On a cleaning robot, a boxed motor lies on top of a right-angle gearbox but is longer than it. The part asked for here supports the box from below. Volume: 30 a year.

Take the middle of the gearbox's top face as datum, with x toward the motor's output end.

- Gearbox top: 90 mm in x by 100 mm in y, with M5 threads, 7 mm deep, at x, y = ±34 mm.
- Motor box: flat underside 5 mm above the datum, 100 mm wide, from x = 45 to x = −88 mm. It is held at its output end by an upright plate whose face is at x = 45 mm.
- Motor and box weigh about 2 kg. Allow 200 N for knocks.
- Two round columns stand at y = ±85 mm, 44 mm in diameter.
- Wet, salty surroundings.

The space between gearbox and motor box is 5 mm high, so a flat 5 mm plate fills it. I laser-cut it from 6061, which is light and needs no bending, and paint it against the salt.

It is 132.5 mm long and reaches the box's far end at x = −88 mm. At the other end it stops 0.5 mm short of the upright plate, so it can't hold that plate off its own seat. At 106 mm it is 3 mm wider than the box on each side, and stays 10 mm from the columns.

The box lies flat on it, so the four M5 screws are countersunk. Their heads take 3.1 mm of the thickness.

Past the gearbox it overhangs by 43 mm. A knock of 200 N at its end gives 200 × 43 / (106 × 5² / 6) = 19 MPa, so it needs no ribs.

CAD program (CadQuery, mm):

```python
"""Motor base."""

import cadquery as cq

CLEAR = {3: 3.4, 4: 4.5, 5: 5.5, 6: 6.6, 8: 9, 10: 11}


def four(a, b, centre=(0, 0)):
    return [(centre[0] + i * a, centre[1] + j * b) for i in (-1, 1) for j in (-1, 1)]


BEVEL_SIZE = (90, 100, 92)
BEVEL_SCREWS = four(34, 34)
HOUSING_SIZE = (100, 80)
HOUSING_L = 121
BASE_T = 5
END_CAP_T = 12


def countersink(body, places, size):
    """For ISO 10642 heads."""
    return body.pushPoints(places).cskHole(CLEAR[size], 2 * 1.12 * size, 90)


x0, x1, half = BEVEL_SIZE[0] / 2 - HOUSING_L - END_CAP_T, BEVEL_SIZE[0] / 2 - 0.5, HOUSING_SIZE[0] / 2 + 3
base = (
    cq.Workplane("XY")
    .center((x0 + x1) / 2, 0)
    .rect(x1 - x0, 2 * half)
    .extrude(BASE_T)
    .edges("|Z")
    .fillet(3)
)
base = countersink(base.faces(">Z").workplane(origin=(0, 0, BASE_T)), BEVEL_SCREWS, 5)

result = base
```
